This housing carries a driven wheel's two bearings, so that the gearmotor behind it gives torque only. Distances run outward along the axle from the leg's outer face.

- A gearbox boss, 12 mm across, stands 3 mm out of that face on the axle.
- The gearbox has six M3 threads on a 31 mm circle, centred 7 mm above the axle, the first level with that centre. The leg between is 3 mm thick.
- Bearings: 21 mm outside from 4 to 9 mm, 24 mm outside from 20 to 25 mm. Both come in from the outer end, already on their hub.
- The hub's M4 set screw, 14.5 mm out, is reached from below.
- The wheel's rim leaves a 54 mm bore from 13 mm outward; its centre boss starts at 28 mm.
- Worst load: 62 N up and 50 N sideways at a 65 mm tyre radius, 40 mm out.
- Wet soil. Eight a year.

Both bearings must line up with the motor's shaft, so pilot bore and both seats are milled from one side in one set-up, in 6061-T6. The 12 mm pilot centres the block on the gearbox boss.

The seats step from 24 mm down to 21 mm, so the smaller bearing passes the larger seat. Both are 0.02 mm over size for retaining compound. A relief behind the inner bearing keeps its inner ring free.

The foot is 9 mm thick. Only the upper four gearbox threads are used, since the lower two lie 10 mm from the axle, inside the bearing. About the block's top edge, 26 mm above the axle, the worst moment is 50 × 91 + 62 × 40 = 7.0 N m. It pulls about 170 N on each of the two lower screws.

The nose is 28 mm across, which leaves a 2 mm wall round the larger seat and clears the rim. A 5 mm hole below admits the key for the set screw, and lets water out.

The part in build123d (millimetres):

```python
"""Bearing block. Pilots on the gearbox's boss. Its two bearings take the wheel's load and moment, so the gearbox's shaft gives torque only."""

from math import cos, radians, sin
from build123d import *

M3_CLEAR = 3.4
SHAFT_DROP = 7
BOSS_D = 12
MOTOR_PCD = 31
BEARING_DS = (21, 24)
BEARING_W = 5
BEARING_SPAN = 16
BLOCK_D, BLOCK_FOOT_D, BLOCK_NOSE_D, BLOCK_T, RELIEF_D, RELIEF_H, KEY_HOLE = 38, 30, 28, 9, 18.5, 0.5, 5
HUB_START = 4
SET_SCREW_AT = 10.5
SEAT_DS = [d + 0.02 for d in BEARING_DS]
LEAD_IN = 0.3
BLOCK_L = HUB_START + BEARING_SPAN + BEARING_W
X, Y, Z = Vector(1, 0, 0), Vector(0, 1, 0), Vector(0, 0, 1)
UP = (Align.CENTER, Align.CENTER, Align.MIN)
DOWN = (Align.CENTER, Align.CENTER, Align.MAX)
CUT = Mode.SUBTRACT


def at(origin, z=Z, x=None):
    """A place with its z axis along z and its x axis along x."""
    return Location(Plane(origin=origin, x_dir=x or (Y if abs(z.X) > 0.9 else X), z_dir=z))


MOTOR_HOLES = [(MOTOR_PCD / 2 * cos(radians(a)), SHAFT_DROP + MOTOR_PCD / 2 * sin(radians(a))) for a in range(0, 360, 60)]


def rod(start, way, d, length, mode=Mode.ADD):
    with Locations(at(start, way)):
        Cylinder(d / 2, length, align=UP, mode=mode)


def holes(places, d, depth):
    with Locations(*places):
        Cylinder(d / 2, depth, align=DOWN, mode=CUT)


def block_outline():
    """Two circles and their tangents: one about the motor, one about the axle."""
    big, small = BLOCK_D / 2, BLOCK_FOOT_D / 2
    down = (big - small) / SHAFT_DROP
    out = (1 - down ** 2) ** 0.5
    a, b = (big * out, SHAFT_DROP - big * down), (small * out, -small * down)
    with BuildSketch() as outline:
        with BuildLine():
            ThreePointArc(a, (0, SHAFT_DROP + big), (-a[0], a[1]))
            Line((-a[0], a[1]), (-b[0], b[1]))
            ThreePointArc((-b[0], b[1]), (0, -small), b)
            Line(b, a)
        make_face()
    return outline.sketch


with BuildPart() as housing:
    extrude(block_outline(), BLOCK_T)
    Cylinder(BLOCK_NOSE_D / 2, BLOCK_L, align=UP)
    top = [Pos(0, 0, BLOCK_L)]
    holes(top, SEAT_DS[1], BEARING_W)
    holes(top, SEAT_DS[0], BEARING_SPAN + BEARING_W)
    holes(top, RELIEF_D, BEARING_SPAN + BEARING_W + RELIEF_H)
    holes(top, BOSS_D, BLOCK_L)
    holes([Pos(x, y, BLOCK_T) for x, y in MOTOR_HOLES[:4]], M3_CLEAR, BLOCK_T)
    for d in SEAT_DS:
        chamfer(housing.edges().filter_by(GeomType.CIRCLE).filter_by(lambda e: abs(e.radius - d / 2) < 0.01).sort_by(Axis.Z)[-1], LEAD_IN)
    rod((0, 0, HUB_START + SET_SCREW_AT), -Y, KEY_HOLE, BLOCK_NOSE_D, CUT)

result = housing.part
```
